Two straps hold each thigh in the cuff of a walking exoskeleton, and this pad lies between one strap and the front of the thigh. Round the limb's axis, the strap's inner face is a 35 mm flat, 80 mm in front of the axis. Toward the other leg it runs into a 65 mm radius, 15 mm from the axis; outward it ends 20 mm from the axis, and a 22 mm toothed strap leads on round a similar corner, up to 6.6 mm further off. The strap is 30 mm wide, and the next one sits 70 mm along the limb, centre to centre. Two rivet heads, 7 mm across and 2.4 mm high, stand inward from the flat, 10 mm to either side of the axis. When the hip drive pulls the leg back, each strap presses with up to 205 N on skin that may feel nothing. The pad must come off for washing; yearly need, 400.

Skin without feeling cannot warn of a sore, so the pad has to spread the load and hide the rivets and the strap's edges. It is 8 mm foam, cut flat about 136 mm long and curved to the strap, with hook-and-loop tape so that it comes off.

At 48 mm wide it stands 9 mm past the webbing on both sides, and 22 mm stays open between neighbouring pads. It covers the flat front and 50 degrees of each corner. Seen from the front that is about 117 mm across, 79 mm of it under the webbing and 38 mm under the toothed strap. The foam past their edges softens them but carries little, so 205 N gives 205 / (30 x 79 + 22 x 38) = 0.064 MPa, for the moments of a peak.

Over the rivet heads, 5.6 mm of foam remains before the load squeezes it. Soft foam would go flat at 0.064 MPa and let the heads through to the skin, so the pad must be cut from a firm closed-cell foam.

The part in CadQuery (millimetres):

```python
"""Thigh strap pad: origin on the limb's axis, y to the front, z along the limb."""

import math
import cadquery as cq

THIGH_CUFF_R = 80
CUFF_FLAT = 15
PAD_T = 8
STRAP_W = 30


def polar(r, degrees):
    return (r * math.cos(math.radians(degrees)), r * math.sin(math.radians(degrees)))


def corner(r, arc):
    """A point on a cuff corner, arc degrees from the front: positive towards +x, negative towards -x."""
    x, y = polar(r - CUFF_FLAT, 90 - arc)
    return (x + math.copysign(CUFF_FLAT, arc), y + CUFF_FLAT)


r = THIGH_CUFF_R
inner = r - PAD_T
arc = 50

result = (
    cq.Workplane("XY")
    .moveTo(-CUFF_FLAT, r)
    .lineTo(CUFF_FLAT, r)
    .threePointArc(corner(r, arc / 2), corner(r, arc))
    .lineTo(*corner(inner, arc))
    .threePointArc(corner(inner, arc / 2), (CUFF_FLAT, inner))
    .lineTo(-CUFF_FLAT, inner)
    .threePointArc(corner(inner, -arc / 2), corner(inner, -arc))
    .lineTo(*corner(r, -arc))
    .threePointArc(corner(r, -arc / 2), (-CUFF_FLAT, r))
    .close()
    .extrude((STRAP_W + 18) / 2, both=True)
)
```
